A square-tube brace in a machine base ends on the flat face of a steel bar that crosses it at a slant. Design the piece inside the tube that lets the brace be screwed to that bar.

- Tube: 80 mm square, 5 mm wall, 3 mm inside corner radii, its end cut to lie flat on the bar. The bar's face is 30° off square to the brace. Seen from the bar, with the roof up, the brace is cut shorter on the left.
- Datum: where the brace's axis meets the bar's face. Two M10 screws come square out of that face, 33 mm below the underside of the tube's roof. One is 21.6 mm toward the side where the brace is cut shorter, the other 4.4 mm toward the longer side. They reach in 16 mm.
- Four M10 screws come down through the roof, 70 and 110 mm from the datum and 16 mm either side of the axis. They reach in 20 mm.
- Handling shocks: 10 kN along the brace.
- 36 a year, indoors.

Two sets of screws meet here at odd angles, so a solid block is the simplest answer. I saw it from 60 mm square S235 bar, with one end cut at the brace's own 30°. That end lies flush with the tube's, and the screws through the bar pull it up flat.

The slanted face is 60 / cos 30° = 69 mm wide. The outer M10 thread, 21.6 mm from the axis along this face, keeps 13 mm to the edge. Both end threads are 20 mm deep and stand square to the slanted face, so this end is drilled in a jig. Either M10 screw alone would hold the 10 kN.

The four roof threads are 22 mm deep and blind. With the block 130 mm long, the last pair keeps 20 mm to the square end. In the 70 mm tube the block has 5 mm on either side, so it slides in past the rounded corners.

The model, in CadQuery:

```python
"""Right brace plug. The origin is the middle of the slanted face, 5 mm above the brief's datum: X runs into the brace, Y toward its shorter side, Z up to the roof."""

from math import cos, radians, sin, tan
import cadquery as cq

SIDES = (-1, 1)
PITCH = {6: 1, 8: 1.25, 10: 1.5, 12: 1.75, 16: 2, 20: 2.5}
CORE = {6: 5, 8: 6.8, 10: 8.5, 12: 10.2, 16: 14, 20: 17.5}


def run_out(m):
    """How far the tapping drill goes on under a blind thread."""
    return 3 * PITCH[m]


def thread(m, plane, points, depth):
    """Blind threaded holes, going in against the plane's normal."""
    holes = cq.Workplane(plane).pushPoints(points)
    tap = holes.circle(m / 2).extrude(-depth)
    core = holes.circle(CORE[m] / 2).extrude(-(depth + run_out(m)))
    return tap.union(core)


BEAM, BEAM_WALL = 80, 5  # square box section
INNER_AT = 1345
BRACE_AT = 720
PLUG = 60  # square bar
PLUG_LENGTH, PLUG_SCREWS = 130, [(x, 16 * s) for x in (70, 110) for s in SIDES]
NODE = 25  # thickness of the steel bar that the brace ends on
NODE_SCREWS, NODE_ROW = (88, 114), 42  # into the plugs


def across(at, side):
    """Half the length of a line across a corner, at that radius, up to a line along the side."""
    return (side - at * cos(radians(60))) / sin(radians(60))


def along_side(at, side):
    """The same meeting point, from the middle of the side."""
    return at * sin(radians(60)) - across(at, side) * cos(radians(60))


NODE_FACE = INNER_AT - BEAM / 2 - NODE
BEAM_ROOF = BEAM / 2 - BEAM_WALL
BRACE_FOOT = along_side(BRACE_AT, NODE_FACE)

# The bar, with its mitred start
mitre = PLUG / 2 * tan(radians(30))
blank = (
    cq.Workplane("XY")
    .workplane(offset=-PLUG / 2)
    .polyline([
        (-mitre, -PLUG / 2),
        (PLUG_LENGTH, -PLUG / 2),
        (PLUG_LENGTH, PLUG / 2),
        (mitre, PLUG / 2),
    ])
    .close()
    .extrude(PLUG)
)

# Four threads for the brace's roof, two in the slanted end for the screws through the node
roof = cq.Plane(origin=(0, 0, PLUG / 2), xDir=(1, 0, 0), normal=(0, 0, 1))
slanted_end = cq.Plane(
    origin=(0, 0, 0),
    xDir=(-sin(radians(30)), -cos(radians(30)), 0),
    normal=(-cos(radians(30)), sin(radians(30)), 0),
)
middle = BEAM / 2 + BEAM_ROOF - PLUG / 2
ends = [(BRACE_FOOT - x, NODE_ROW - middle) for x in NODE_SCREWS]

result = (
    blank
    .cut(thread(10, roof, PLUG_SCREWS, 22))
    .cut(thread(10, slanted_end, ends, 20))
)
```
